Close and streamline the gap between the pod and the removable left wing, and guide the wing's joiners. Use the wing's own axes in mm: x aft from the root leading edge, z from the chord plane, y outward from the aircraft's centre.

The wing starts at y 120 with a chord of 250 and a thickness of 30. The pod's skin is at about y 90, and an inner side wall has its outer face at y 48. Through both pass joiners of 19.9 at x 82 and 9.8 at x 158, and an M4 stud at x 130, all near z 3. The stud carries a 9 mm washer close to the wing's face and must back off 10 mm without falling out.

A lead socket, 30 x 12 and 14 deep, faces the wing at x 42, z 2.5. Its leads, with an 18 mm plug, come through the pod. Wing lift is up to 116 N at 3.5 g, shared with the wall. Sixty a year.

The outside blends a wing section into a curved pod, while the inside needs three long guides and a socket. Printing in PA12 makes that as one piece with no tool.

The outer wall is 1.2 mm at the wing and thickens a little toward the pod. The shape swells that way too, most of all ahead. Against the pod it ends in a flange that follows the skin, which gives a wide glue face.

Three sleeves run through the pod's skin to the side wall, so the joiners bear on the wall and not on thin sheet. Their bores are 20.2, 10.1 and 4.5 mm: close on the joiners, free on the stud. Round the stud is a pocket 10 mm across and 11 mm deep, in which the washer can retreat its 10 mm and still be held.

The socket has a fitted mouth, with a 20 mm way behind it for the plug. Three 8 mm holes in the flange let the powder out.

The model, in CadQuery:

```python
"""Left fairing. Drawn as the right one and mirrored, so it lies at negative y: the brief's outward y is -y in the result."""

import math
import cadquery as cq

BOND = 0.1  # glue line between cut or printed faces
SKIN_BOND = 0.18  # glue line on the free side and the rim of a formed skin
PRINT_WALL = 1.2
PLY = 3
WING_Z, INCIDENCE = 385, 2
CHORD = 250
ROOT_Y = 120
SWEEP_RUN, SWEEP_POWER = 1420, 1.8  # the leading edge curves back to a straight trailing edge
EDGE_HALF = 1.1
WEB_X, WEB_HALF, WEB_CAMBER = 193, 5.1, 2.2  # the section keeps its depth along the hinge spar
MAIN_SPAR = (82, 3.3, 22, 20, ROOT_Y, 482)
REAR_SLEEVE = (158, 3.1, 12, 10, ROOT_Y, 304)
JOINERS = ((MAIN_SPAR, 19.9, 17, 400), (REAR_SLEEVE, 9.8, 8, 280))  # sleeve, ground outside, bore, half length; the rear one's greater play takes up the spacing
WING_BOLT_X = 130
WING_BOLT_Z = 3
RETAINER_POCKET = (10, 11)
WING_PLUG_X, WING_PLUG_Z, WING_PLUG = 42, 2.5, (30, 12, 14)
FAIRING = ((ROOT_Y, 0, 0, 0, 0), (110, 1, 0.5, 0.5, 0.5), (100, 6, 2, 2, 2.5), (90, 16, 6, 4.5, 6), (80, 30, 12, 5, 10), (66, 46, 20, 5, 14))
FAIRING_SLEEVES = (*((*sleeve[:2], d + 3 * BOND, sleeve[2] + wall) for (sleeve, d, *_), wall in zip(JOINERS, (1.4, 2.4))), (WING_BOLT_X, WING_BOLT_Z, 4.5, 11.4))  # x, z, bore, outside
FAIRING_TAIL = 220  # behind this the thin trailing edge stands clear of the shell and takes no load
LEAD_WAY, POWDER_HOLES = 20, (108, 143, 180)  # an XT60 plug, 18.1 across its corners, passes fairing and shell
NOSE_X = -484
POD_END = 334
POD = ((-450, 27, 329, 388, 354), (-420, 38, 323, 406, 360), (-364, 54, 316, 432, 369), (-264, 70, 312, 462, 380), (-144, 80, 310, 475, 387), (-4, 88, 310, 467, 390),
       (116, 92, 310, 453, 391), (216, 94, 324, 434, 392), (276, 85, 349, 429, 397), (314, 66, 370, 427, 401), (POD_END, 45, 380, 426, 403))
POD_FULLNESS = (2.35, 3.1)  # above and below the widest line; 2 is an ellipse
WALL_Y = 45
sin = lambda degrees: math.sin(math.radians(degrees))
cos = lambda degrees: math.cos(math.radians(degrees))


def post(x, z, d, y0, y1):
    """A cylinder along y."""
    return cq.Workplane("XZ", origin=(x, y0, z)).circle(d / 2).extrude(y0 - y1)


def curve(points, closed=False):
    return cq.Edge.makeSpline([cq.Vector(*p) for p in points], periodic=closed, parameters=list(range(len(points) + closed)))


def oval(x, half, bottom, top, mid, fullness):
    """A body's section across x."""
    points = []
    for k in range(24):
        across, up = sin(15 * k), -cos(15 * k)
        n = 2 + (fullness[up < 0] - 2) * abs(across) ** 0.7  # round at crown and keel, for draft
        r = (abs(across) ** n + abs(up) ** n) ** (-1 / n)
        points.append((x, half * r * across, mid + (top - mid if up > 0 else mid - bottom) * r * up))
    return cq.Wire.assembleEdges([curve(points, closed=True)])


def faired(rows, count):
    """Rows at even steps along curves that pass through the given ones and never overshoot them."""
    steps = [math.hypot(b[0] - a[0], max(abs(v - u) for u, v in zip(a[1:], b[1:]))) ** 0.5 for a, b in zip(rows, rows[1:])]
    rates = [[(v - u) / h for u, v in zip(a, b)] for a, b, h in zip(rows, rows[1:], steps)]
    slopes = [rates[0], *([2 * p * q / (p + q) if p * q > 0 else 0 for p, q in zip(a, b)] for a, b in zip(rates, rates[1:])), rates[-1]]
    out = []
    for i in range(count):
        s, k = i * sum(steps) / (count - 1), 0
        while k < len(steps) - 1 and s > steps[k]:
            s, k = s - steps[k], k + 1
        t, h = s / steps[k], steps[k]
        out.append([(1 + 2 * t) * (1 - t) ** 2 * a + t * (1 - t) ** 2 * h * p + t * t * (3 - 2 * t) * b + t * t * (t - 1) * h * q for a, b, p, q in zip(rows[k], rows[k + 1], slopes[k], slopes[k + 1])])
    return out


def inset_rows(rows, wall):
    """The same rows one wall further in."""
    out = []
    for k, row in enumerate(rows):
        a, b = rows[max(k - 1, 0)], rows[min(k + 1, len(rows) - 1)]
        step = [wall * math.hypot(1, (b[i] - a[i]) / (b[0] - a[0])) for i in (1, 2, 3)]
        out.append((row[0], row[1] - step[0], row[2] + step[1], row[3] - step[2], row[4]))
    return out


def lofted(sections):
    return cq.Workplane(obj=cq.Solid.makeLoft(sections))


def thickness(f):
    """Half thickness of a four-digit aerofoil with a slimmer rear, at the share f of its chord."""
    return 5 * (0.2969 * math.sqrt(f) - 0.126 * f - 0.3516 * f**2 + 0.2843 * f**3 - 0.1036 * f**4) * (1 - f * f / 2)


def camber(f):
    return 1 - ((f - 0.4) / (0.4 if f < 0.4 else 0.6)) ** 2


def surface_points(lead, chord, height, inset, end=1):
    """Points on one side of an aerofoil, from the nose to the share end of its chord, moved inward by inset."""
    at = lambda f: cq.Vector(lead + chord * f, height(f))
    points = [(lead + inset, 0)]
    for k in range(1, 13):
        f = end * (1 - cos(7.5 * k))
        way = (at(f) - at(f - 1e-5)).normalized()
        point = at(f) + cq.Vector(way.y, -way.x) * inset
        if inset > 0 and f < 0.2:  # a nose that is sharper than the inset
            point = cq.Vector(max(point.x, lead + inset + 0.7 * chord * f), max(point.y, 0.4 * height(f)))
        points.append((lead + chord * end - inset if k == 12 else point.x, point.y))
    return points


def leading_edge(y):
    return CHORD * (1 - math.sqrt(1 - (max(y - ROOT_Y, 0) / SWEEP_RUN) ** SWEEP_POWER))


def wing_side(y, side, inset=0, end=1):
    """(x, z) along the upper (1) or lower (-1) surface."""
    lead = leading_edge(y)
    chord = CHORD - lead
    share = max((WEB_X - lead) / chord, 0.6)
    depth, arch = min(WEB_HALF / thickness(share), 0.125 * chord), min(WEB_CAMBER / camber(share), 0.02 * chord)
    height = lambda f: side * arch * camber(f) + depth * thickness(f) + EDGE_HALF * f + 0.4 * math.sqrt(f) * (1 - f) ** 2
    return [(x, side * (z + SKIN_BOND / 2)) for x, z in surface_points(lead, chord, height, inset, end)]


def wing_section(y, inset, at, swell):
    """The whole section at y, drawn at y = at, swollen ahead, behind, above and below. An inner one stops short of the trailing edge."""
    ahead, behind, above, below = swell
    points = []
    for side, rise in ((1, above), (-1, below)):
        row = wing_side(y, side, inset, 0.85 if inset > 0 else 1)
        points.append([(x - ahead + (ahead + behind) * x / CHORD, at, z + side * rise * min(k / 4, 1) ** 0.8) for k, (x, z) in enumerate(row)])
    edge = curve(points[0][::-1] + points[1][1:])
    return cq.Wire.assembleEdges([edge, cq.Edge.makeLine(edge.endPoint(), edge.startPoint())])


def pod_body(inset=0):
    """The pod's outside, or the room that lies inset within it."""
    rows = inset_rows(POD, inset)
    x, half, bottom, top, mid = rows[0]
    tip = NOSE_X + inset
    nose = []
    for share in (0.1, 0.2, 0.3, 0.42, 0.55, 0.7, 0.85):
        run = share**2 * (0.75 + share / 4)
        line = mid - 7 * (1 - run)
        nose.append((tip + (x - tip) * run, half * share, line - (mid - bottom) * share, line + (top - mid) * share, line))
    return lofted([oval(*row, POD_FULLNESS) for row in (*nose, *faired(rows, 32))])


def in_wing_frame(body):
    """A body of the pod, seen from the wing."""
    return body.translate((0, 0, -WING_Z)).rotate((0, 0, 0), (0, 1, 0), -INCIDENCE)


def make_right_fairing():
    """Blends the wing into the pod. Its three sleeves pass through the shell and bear on the side wall."""
    face = ROOT_Y - BOND
    plug = cq.Workplane("XY", origin=(WING_PLUG_X, face, WING_PLUG_Z))

    flange = in_wing_frame(pod_body(-BOND - PRINT_WALL))
    for x, d in ((WING_PLUG_X, LEAD_WAY), *((x, 8) for x in POWDER_HOLES)):
        flange = flange.cut(post(x, WING_PLUG_Z, d, 0, ROOT_Y))

    room = lofted([wing_section(ROOT_Y, PRINT_WALL * (1 + k / 5), min(y, face - 2) - (k == len(FAIRING) - 1), swell) for k, (y, *swell) in enumerate(FAIRING)])
    room = room.cut(plug.box(WING_PLUG[0] + 4, 2 * WING_PLUG[2], WING_PLUG[1] + 4))
    for x, *_ in FAIRING_SLEEVES:
        room = room.cut(cq.Workplane("XY", origin=(x, face, 0)).box(2, 2 * ROOT_Y, CHORD))
    room = room.cut(flange)

    tail = in_wing_frame(pod_body(-5 * BOND)).intersect(
        cq.Workplane("XY", origin=(FAIRING_TAIL, 0, 0)).box(200, 400, 400, centered=(False, True, True))
    )
    part = (
        lofted([wing_section(ROOT_Y, 0, min(y, face), swell) for y, *swell in FAIRING])
        .cut(room)
        .cut(in_wing_frame(pod_body(-BOND)))
        .cut(tail)
    )
    for x, z, bore, outside in FAIRING_SLEEVES:
        part = part.union(post(x, z, outside, WALL_Y + PLY + BOND, face - 1)).cut(post(x, z, bore, 0, ROOT_Y))

    return (
        part.union(post(WING_BOLT_X, WING_BOLT_Z, RETAINER_POCKET[0] + 2 * PRINT_WALL + 1, face - RETAINER_POCKET[1] - 2, face - 1))
        .cut(post(WING_BOLT_X, WING_BOLT_Z, RETAINER_POCKET[0], face - RETAINER_POCKET[1], ROOT_Y))
        .cut(post(WING_BOLT_X, WING_BOLT_Z, FAIRING_SLEEVES[2][2], 0, ROOT_Y))
        .cut(plug.box(WING_PLUG[0] + 2 * BOND, 2 * WING_PLUG[2] + 2, WING_PLUG[1] + 2 * BOND, combine=False))
    )


result = make_right_fairing().mirror("XZ")
```
